A robot vacuum's front brush roller is pulled out by hand for cleaning. The last gear of its drive stays in the gearbox and must accept the roller again. Datum: the gear's tooth face toward the roller; positive away from the roller.

1. The mating gear has 37 teeth, module 0.7, 20° pressure angle, on a centre distance of 19.95 mm. Teeth may fill 0 to 4.8 mm.
2. The roller's drive end is a hexagon, 6.4 mm across flats, from −7.3 to −3.0 mm.
3. Bearings available: a boss bored 11.2 mm from −5.2 to −0.15 mm, and a closed cup bored 5.2 mm from 5.1 to 8.1 mm.
4. Torque reaches 0.1 N·m in a jam; speed is 1,200 rpm, either way.
5. Pulling the roller must not draw the gear out.
6. Greased, with hair and dust on the roller's side.
7. 300,000 a year.

With 19.95 mm between centres the pair has 57 teeth, so this gear has 20. I mould gear, journals and socket in one piece of acetal, which runs in greased plastic bores without a bush.

An 11 mm hub, 7 mm long, turns in the boss, and a 5 mm stub turns in the cup. The teeth are wider than the boss's bore, so they stop on its end when someone pulls the roller.

The socket is 6.7 mm across flats and 6.2 mm deep, with a flared mouth. The drive end finds it by feel and has a little freedom to tilt. At the corners the hub's wall is still 1.6 mm behind the flare. A round core runs on under the teeth to keep that section from sinking.

In a jam a tooth carries 0.1 / 0.007 = 14 N, about 13 MPa at its root.

The part in build123d (millimetres):

```python
"""Hex gear."""

import math
from functools import cache
from build123d import *

DRAFT = 0.6


def step(start, length, angle):
    return start[0] + length * math.cos(math.radians(angle)), start[1] + length * math.sin(math.radians(angle))


LEAD_IN = 0.3  # chamfer of pins, bores and seats
COARSE = 0.7
WHEEL_W = 3
COARSE_W = 4.8
GEAR_PLAY = 0.3
DRIVE_AF = 6.4
HOOD_RIGHT = 89
SOCKET_GEAR = 20
BOX_T = 1.6
BOX_FIRST_X = HOOD_RIGHT + BOX_T + GEAR_PLAY
BOX_SECOND_X = BOX_FIRST_X + WHEEL_W + GEAR_PLAY
SOCKET_D, STUB_D, STUB_L = 11, 5, 3


def disc(d, at=(0, 0)):
    with BuildSketch() as sketch:
        with Locations(at):
            Circle(d / 2)
    return sketch.sketch


def hexagon(across_flats, sides=6):
    with BuildSketch() as sketch:
        RegularPolygon(across_flats / 2, sides, major_radius=False)
    return sketch.sketch


def contour(*points):
    """A closed outline of lines; a point in a list of its own is passed on an arc."""
    points = [*points, points[0]]
    with BuildSketch() as sketch:
        with BuildLine():
            for k, (a, b) in enumerate(zip(points, points[1:])):
                if isinstance(b, list):
                    ThreePointArc(a, b[0], points[k + 2])
                elif not isinstance(a, list):
                    Line(a, b)
        make_face()
    return sketch.sketch


@cache
def teeth(module, count, shift=0):
    """An involute spur gear of 20 degrees with a tooth on +x; each tooth is thinned by a tenth of the module. A shifted pinion has full round roots."""
    pitch, involute, pressure = module * count / 2, lambda a: math.degrees(math.tan(a) - a), math.radians(20)
    base, root, tip = pitch * math.cos(pressure), pitch - (1.25 - shift) * module, pitch + (1 + shift) * module
    half = lambda r: math.degrees((math.pi / 2 - 0.1 + 2 * shift * math.tan(pressure)) / count) + involute(pressure) - involute(math.acos(min(base / r, 1)))
    points = []
    for k in range(count):
        at = lambda r, side: step((0, 0), r, 360 * k / count + side * half(r))
        flank = lambda side: [*[at(root, side)] * (not shift), *[at(base, side)] * (base > root + 0.15), [at(pitch + shift * module, side)], at(tip, side)]
        points += flank(-1) + flank(1)[::-1] + [[step((0, 0), root, 360 * (k + 0.5) / count)]] * bool(shift)
    return contour(*points)


def drawn(sketch, z0, z1, draft=DRAFT, on=Plane.XY):
    """A sketch at z0, extruded to z1 with its sides leaning in by the draft."""
    solids = [Solid.extrude(Pos(0, 0, z0) * face, (0, 0, z1 - z0)) for face in sketch.faces()]
    if draft:
        neutral = Plane((0, 0, z0), z_dir=(0, 0, z1 - z0))
        solids = [s.draft([f for f in s.faces() if abs(f.normal_at().Z) < 0.5], neutral, draft) for s in solids]
    return Compound([on.location * s for s in solids])


def pad(sketches, z0, z1, draft=DRAFT, on=Plane.XY, mode=Mode.ADD):
    add([solid for sketch in (sketches if isinstance(sketches, list) else [sketches]) for solid in drawn(sketch, z0, z1, draft, on).solids()], mode=mode)


def pocket(sketches, z0, z1, draft=DRAFT, on=Plane.XY):
    pad(sketches, z0, z1, draft, on, Mode.SUBTRACT)


def spun(*points, at=(0, 0)):
    """A profile in (radius, height), revolved about z; the seam lies at the rear."""
    return Location((*at, 0), -90) * Solid.revolve(Plane.XZ * contour(*points).face(), 360, Axis.Z)


def turn(*points, at=(0, 0), mode=Mode.ADD):
    add(spun(*points, at=at), mode=mode)


def socket_gear(sides):
    """Its hub runs in the gearbox's boss, against whose end the teeth stop, and takes the roller's drive end; its stub runs in the lid's cup. Both are greased."""
    hub, end = HOOD_RIGHT - 1.8 - BOX_SECOND_X, COARSE_W + STUB_L
    with BuildPart() as gear:
        pad(teeth(COARSE, SOCKET_GEAR), 0, COARSE_W, 0)
        turn((0, 0), (SOCKET_D / 2, 0), (SOCKET_D / 2, hub + LEAD_IN), (SOCKET_D / 2 - LEAD_IN, hub), (0, hub))
        turn((0, COARSE_W), (STUB_D / 2, COARSE_W), (STUB_D / 2, end - LEAD_IN), (STUB_D / 2 - LEAD_IN, end), (0, end))
        pocket(hexagon(DRIVE_AF + 0.3, sides), hub, -0.8, 0.5)
        pocket(hexagon(DRIVE_AF + 0.9, sides), hub, hub + LEAD_IN + 0.1, 45)
        pocket(disc(4.6), -0.9, COARSE_W - 1.8, 0)
    return gear.part


@cache
def make_hex_gear():
    return socket_gear(6)


result = make_hex_gear()
```
